- Keeps leaves, stones and hair clips out of a pool cleaner's pump. Fitters take it off to clear the impeller, while the pump stays bolted in place.
- It lies under a flat deck (the datum), centred on a 96 mm inlet. The pump's shaft ends 6 mm above the deck's underside. Below there is 30 mm of free height.
- Threads for M5 lie behind four 5.5 mm holes in the deck, on a 61 mm radius at 0, 90, 180 and 270°.
- The pump's own four screws are on the same radius at 45° between them. Their heads are 9.5 mm across and 2.8 mm high.
- Flow: 1,200 l/min. The pump's water ways narrow to 13 mm.
- Load: if leaves shut it, the full suction of about 1.1 bar.
- Chlorinated water and grit; 150 a year.

The guard must pass 1,200 l/min yet stop whatever is too thick for a 13 mm way. Slots 10 mm wide do that. Seven of them, all ending about 47 mm from the centre, stay inside the 96 mm inlet and open 4,950 mm², about two thirds of it. The water passes at 4 m/s.

Between them stand bars 3 mm wide. When leaves shut the slots, each bar carries a 13 mm strip: 0.11 MPa × 13 = 1.4 N/mm. Over its 80 mm narrow length, held at both ends, a 3 mm thick bar sees 1.43 × 80² / 12 / 4.5 = 170 MPa. Stainless 316 yields at about 205 MPa, so it holds with a small margin, which a blocked-inlet test should confirm.

The disc is 140 mm across. Four 5.5 mm holes take its own screws, and four 11 mm holes pass over the pump's screw heads, so it comes off alone.

A flat plate with slots is laser work, with no tool to pay for. Tumbling takes off the burrs that would catch hair.

The model, in FreeCAD:

```python
"""Impeller guard. z = 0 is its underside, 3 mm below the deck; its top face lies against the deck."""

import math
import FreeCAD as App
import Part
from FreeCAD import Vector


def ring(r, count, start=0):
    """Places spaced evenly on a circle."""
    return [(r * math.cos(a), r * math.sin(a)) for a in (math.radians(start + 360 * k / count) for k in range(count))]


INLET_BOLTS = ring(61, 4, 45)
GUARD_BOLTS = ring(61, 4)
GUARD_D = 140
GUARD_T = 3
GUARD_SLOTS = [(-39, 42), (-26, 76), (-13, 90), (0, 94), (13, 90), (26, 76), (39, 42)]  # y and length, 10 wide; the bars bear the pump's suction when leaves shut them


def make_slot(y, long, width):
    """A slot along x, centred on x = 0, through the guard."""
    r = width / 2
    x = long / 2 - r
    edges = [
        Part.LineSegment(Vector(-x, y - r, 0), Vector(x, y - r, 0)).toShape(),
        Part.Arc(Vector(x, y - r, 0), Vector(x + r, y, 0), Vector(x, y + r, 0)).toShape(),
        Part.LineSegment(Vector(x, y + r, 0), Vector(-x, y + r, 0)).toShape(),
        Part.Arc(Vector(-x, y + r, 0), Vector(-x - r, y, 0), Vector(-x, y - r, 0)).toShape(),
    ]
    return Part.Face(Part.Wire(edges)).extrude(Vector(0, 0, GUARD_T))


def make_impeller_guard():
    guard = Part.makeCylinder(GUARD_D / 2, GUARD_T)
    for y, long in GUARD_SLOTS:
        guard = guard.cut(make_slot(y, long, 10))
    for x, y in GUARD_BOLTS:
        guard = guard.cut(Part.makeCylinder(2.75, GUARD_T, Vector(x, y, 0)))
    for x, y in INLET_BOLTS:  # it comes off over the screws that hold the pump
        guard = guard.cut(Part.makeCylinder(5.5, GUARD_T, Vector(x, y, 0)))
    return guard


result = make_impeller_guard()
Part.show(result)
```
